- Keeps food hot or cold in a delivery robot: it insulates one long side of the plastic cargo tub, from outside.
- Datum: the lower edge of the wall's flat part.
- The flat part is 421 mm long and 219 mm high. Rounded corners bound it at the ends and below, and a glued collar above. The wall leans 3°.
- Outside it runs a shell with cable clips; 15 mm of depth is free. On the robot's right side the tip of a flag socket screw also comes through the shell, and leaves 14 mm.
- Goods may be 50 K warmer or colder than the air. Up to 15 W may pass through this side.
- No load but its own weight and the shaking of the road. Some damp.
- 600 a year.

Foam sheet is light and insulates well, and a flat piece can be glued straight to the leaning wall. Die cutting makes it in one stroke.

Thickness decides the heat loss. With 12 mm of foam at 0.035 W/mK, 50 K drives 0.035 × 0.089 / 0.012 × 50 = 13 W through the pad. The remaining 3 mm of depth keeps it off the cable clips, and 2 mm remain to the flag socket's screw.

I make it 415 × 215 mm, so it covers nearly the whole flat part but stays off the rounded corners and the collar, where it would lift. That leaves 3 mm at each end and 2 mm above and below for placing it by hand. The corners are rounded by 10 mm. It needs no holes, and being symmetrical it can't be fitted the wrong way round.

CAD program (build123d, mm):

```python
"""Side pad, drawn flat: x runs along the wall, y up it, and the glued face is at z = 0.
The origin is the middle of that face, 110 above the lower edge of the wall's flat part.
WALL_PAD_Z holds the heights of the pad's edges above the ground."""

from functools import cache
from build123d import *

FOAM_T = 12
WALL_PAD_Z = (300, 515)
SIDE_PAD_L = 415


def flat_plate(length, width, t, corner, *holes):
    """holes: (points, diameter) for each size."""
    with BuildPart() as plate:
        with BuildSketch():
            RectangleRounded(length, width, corner)
            for points, d in holes:
                with Locations(*points):
                    Circle(d / 2, mode=Mode.SUBTRACT)
        extrude(amount=t)
    return plate.part


@cache
def make_side_pad():
    return flat_plate(SIDE_PAD_L, WALL_PAD_Z[1] - WALL_PAD_Z[0], FOAM_T, 10)


result = make_side_pad()
```
